Back, floor and roof of a sealed electrical box, 200 a year; end plates and a front frame close it. Measure from the back's lower edge, at mid-width; left and right are as seen from behind. The box is 476 mm wide, stands on a strip with M5 holes 140 mm each side, 76 and 96 mm forward, and has 248 mm of height. Leads enter from above through a 300 x 88 mm hatch, 18 to 106 mm forward. A foam seal round it, 12 mm wide and 10 mm thick, is squeezed between the roof and the sheet above. On the back go a mounting rail (M4 at height 167; centre and 180 mm each side), a drive and a converter (M4 at height 60; 191 and 57 left, 42 left and 62 right), and a circuit board (M3 on 120 x 76 mm, centred 135 right, 63 up). With the units on the rail, they weigh 2.5 kg. Nine M16 cable glands and one M25 leave through the back. Mortar splashes outside.

Folding three walls from one sheet leaves no seam along the back, where water would run down. Two bends make a C, 242 mm high, 118 mm deep and 472 mm long; the end plates bring it to 476. The sheet is 2 mm 5052 aluminium, which bends at a 2 mm radius, doesn't rust and welds to the other walls. Wet mortar etches it, though, so splashes must be rinsed off before they set.

The sheet is laser-cut flat before bending. The units' screws need threads that 2 mm of aluminium can't give, so the back has holes for seven M4 clinch nuts and four clinched standoffs. These seats are drilled to size. No screw then has to be held from behind. Nuts, standoffs and the strip's holes are open at the far end, so all these screws go in with thread locker, which also keeps water from creeping in along the threads. Water can still creep between floor and strip and up through the floor's wider holes, so those four screws get sealant under their heads too.

The glands stand in two columns, 217 mm each side of the middle, clear of a 400 mm rail. The M25 one takes the middle place in one column. The roof's hatch has 10 mm corners, and the floor has four plain 5.5 mm holes.

The part in FreeCAD (millimetres):

```python
"""Electrical plate. Back, floor and roof of the sealed box. Origin: the middle of the back's lower edge; Y runs forward, X to the right as seen from behind."""

import math

import FreeCAD as App
import Part
from FreeCAD import Vector

RIGHT = Vector(1, 0, 0)
WALL = Vector(0, 1, 0)
UP = Vector(0, 0, 1)
SIDES = (-1, 1)
CLINCH = {4: (5.4, 7.9), 5: (6.4, 8.7)}  # hole, body
CLEAR = {3: 3.4, 4: 4.5, 5: 5.5, 6: 6.6, 8: 9, 10: 11, 12: 13, 16: 16.5, 25: 25.5}
FRAME_Z = 255
TUBE_H = 40
DECK = FRAME_Z + TUBE_H
INNER_POST_Y, INNER_POST_H, TIE_T = 82, 275, 5
SERVO_GLAND_D = 25
CONSOLE_HATCH = (300, 62, 150)
BOX_X, BOX_Y, BOX_Z, BOX_T = 238, (48, 168), (DECK + INNER_POST_H + TIE_T, 817), 2
BOX_SCREWS = [(x, INNER_POST_Y + y) for x, y in ((-140, -10), (-140, 10), (140, -10), (140, 10))]
BOX_GLAND_X, BOX_GLAND_Z = 217, (600, 636, 685, 735, 771)
BOX_SERVO_GLAND = (BOX_GLAND_X, BOX_GLAND_Z[2])
BOX_GLANDS = [(s * BOX_GLAND_X, z) for s in SIDES for z in BOX_GLAND_Z if (s * BOX_GLAND_X, z) != BOX_SERVO_GLAND]
DIN_Z = 742
DIN_SCREWS = (-180, 0, 180)
DRIVE_AT, DRIVE, CONVERTER_AT, CONVERTER, FOOT_HOLE = (-124, 635), (120, 90, 45), (10, 635), (90, 70, 35), 7
BOARD_AT = (135, 638)
BOARD_HOLES = (120, 76)


def grid(a, b):
    return [(s * a / 2, t * b / 2) for s in SIDES for t in SIDES]


def holes(starts, way, d, depth):
    return [Part.makeCylinder(d / 2, depth, Vector(*start), way) for start in starts]


def outline(corners):
    """A polygon; a corner's third number is its radius."""
    points = [Vector(x, y, 0) for x, y, r in corners]
    bends = []
    for i, p in enumerate(points):
        r = corners[i][2]
        if not r:
            bends.append((p,))
            continue
        u = (points[i - 1] - p).normalize()
        v = (points[(i + 1) % len(points)] - p).normalize()
        half = u.getAngle(v) / 2
        reach = r / math.tan(half)
        middle = p + (u + v).normalize() * (r / math.sin(half) - r)
        bends.append((p + u * reach, middle, p + v * reach))
    edges = []
    for i, bend in enumerate(bends):
        edges.append(Part.LineSegment(bends[i - 1][-1], bend[0]).toShape())
        if len(bend) == 3:
            edges.append(Part.Arc(*bend).toShape())
    return Part.Face(Part.Wire(edges))


def corners(x0, x1, y0, y1, r):
    return [(x0, y0, r), (x1, y0, r), (x1, y1, r), (x0, y1, r)]


def folded(line, t, r):
    """The section of sheet t thick that lies left of the line, with inside radius r at every bend."""
    points = [Vector(x, y, 0) for x, y in line]
    ways = [(b - a).normalize() for a, b in zip(points, points[1:])]
    near, far = [], []
    for p, a, b in zip(points, ways[:1] + ways, ways + ways[-1:]):
        q, turn = p + Vector(-a.y - b.y, a.x + b.x, 0) * (t / (1 + a.dot(b))), a.cross(b).z
        radii = (0, 0) if abs(turn) < 1e-9 else (r + t, r) if turn > 0 else (r, r + t)
        near.append((p.x, p.y, radii[0]))
        far.append((q.x, q.y, radii[1]))
    return outline(near + far[::-1])


def along_x(face, x0, x1):
    face.Placement = App.Placement(RIGHT * x0, App.Rotation(Vector(1, 1, 1), 120))
    return face.extrude(RIGHT * (x1 - x0))


def along_z(face, z0, z1):
    return face.translated(UP * z0).extrude(UP * (z1 - z0))


def unit_feet(centre, size):
    return [(centre[0] + s * (size[0] / 2 + FOOT_HOLE), centre[1]) for s in SIDES]


UNIT_SCREWS = unit_feet(DRIVE_AT, DRIVE) + unit_feet(CONVERTER_AT, CONVERTER)
PLATE_NUTS = UNIT_SCREWS + [(x, DIN_Z) for x in DIN_SCREWS]
BOARD_SCREWS = [(BOARD_AT[0] + x, BOARD_AT[1] + z) for x, z in grid(*BOARD_HOLES)]
STANDOFF_HOLE = 4.2
BOX_H, BOX_D = BOX_Z[1] - BOX_Z[0], BOX_Y[1] - BOX_Y[0] - BOX_T


def hatch_outline():
    x, (a, b) = CONSOLE_HATCH[0] / 2, CONSOLE_HATCH[1:]
    return corners(-x, x, a, b, 10)


def through(d, spots):
    return holes([(x, 0, z - BOX_Z[0]) for x, z in spots], WALL, d, BOX_T)


part = along_x(folded([(BOX_D, BOX_H), (0, BOX_H), (0, 0), (BOX_D, 0)], BOX_T, BOX_T), BOX_T - BOX_X, BOX_X - BOX_T)
cuts = [along_z(outline([(-x, BOX_Y[1] - y, r) for x, y, r in hatch_outline()]), BOX_H - BOX_T, BOX_H)]
cuts += holes([(x, BOX_Y[1] - y, 0) for x, y in BOX_SCREWS], UP, CLEAR[5], BOX_T)
cuts += through(CLINCH[4][0], PLATE_NUTS)
cuts += through(STANDOFF_HOLE, BOARD_SCREWS)
cuts += through(CLEAR[16], [(-x, z) for x, z in BOX_GLANDS])
cuts += through(CLEAR[SERVO_GLAND_D], [(-BOX_SERVO_GLAND[0], BOX_SERVO_GLAND[1])])

result = part.cut(cuts)
Part.show(result)
```
